A flat tag reader hangs upright on the back of a mine vehicle's roll frame. Water and grit drip from the roof onto its top edge and run down its face. Design a cover for that edge.

The reader is 255 mm wide, 465 high and 30 thick, with its edges rounded to a 5 mm radius. Datum: its back, which lies against a steel strip. In its top face are two M5 threaded inserts, 97.5 mm either side of the middle and 12 mm from the back. The aerial looks out through the front, so no more than the top 40 mm may be covered.

There is no load beyond shaking and the odd falling stone. We build ten vehicles a year.

Dripping water has to be carried over the edge and let go in front of the face. A single angle does that: 2 mm aluminium 5052, laser-cut, bent once and as wide as the reader.

The top leg lies on the reader and starts 1 mm from its back, so it cannot foul the strip. The front leg hangs 28 mm down, inside the 40 mm that the aerial can spare. It stands 2 mm off the face, so water drops from its edge instead of creeping behind it.

Two 5.5 mm holes match the inserts. The alloy does not rust where stones chip the paint, and it takes the 3 mm inside bend easily.

The part in FreeCAD (millimetres):

```python
"""Reader cap. The origin lies on the reader's back, at the middle of its top edge; y (FORE) points up and z out through the reader's front."""

import math
import FreeCAD as App
import Part
from FreeCAD import Vector

READER_SIZE = (255, 465, 30)
BOX_T = 2
CLEAR = {3: 3.4, 4: 4.5, 5: 5.5, 6: 6.6, 8: 9, 10: 11, 12: 13}
FORE = Vector(0, 1, 0)


def spread(pitch, middle=0):
    return (middle - pitch / 2, middle + pitch / 2)


def drill(shape, places, way, d, length=30):
    """Holes through whatever lies within half the length of each place."""
    return shape.cut([Part.makeCylinder(d / 2, length, place - way * (length / 2), way) for place in places])


def fold(thickness, start, bend, end, width):
    """Sheet up from start to the outer corner at bend, then back to end, with a rounded bend."""
    (y, z), x = bend, -width / 2
    radius = 1.5 * thickness
    outer = radius + thickness
    cy, cz = y - outer, z - outer
    diagonal = math.sqrt(0.5)

    def arc(r, first, last):
        middle = Vector(x, cy + r * diagonal, cz + r * diagonal)
        return Part.Arc(first, middle, last).toShape()

    a = Vector(x, y, start)
    b = Vector(x, y, cz)
    c = Vector(x, cy, z)
    d = Vector(x, end, z)
    e = Vector(x, end, z - thickness)
    f = Vector(x, cy, z - thickness)
    g = Vector(x, y - thickness, cz)
    h = Vector(x, y - thickness, start)
    profile = Part.Wire([
        Part.LineSegment(a, b).toShape(),
        arc(outer, b, c),
        Part.LineSegment(c, d).toShape(),
        Part.LineSegment(d, e).toShape(),
        Part.LineSegment(e, f).toShape(),
        arc(radius, f, g),
        Part.LineSegment(g, h).toShape(),
        Part.LineSegment(h, a).toShape(),
    ])
    return Part.Face(profile).extrude(Vector(width, 0, 0))


w, _, d = READER_SIZE
cap = fold(BOX_T, 1, (BOX_T, d + 3 + BOX_T / 2), -28, w)
cap = drill(cap, [Vector(x, 0, 12) for x in spread(w - 60)], FORE, CLEAR[5])

result = cap
Part.show(result)
```
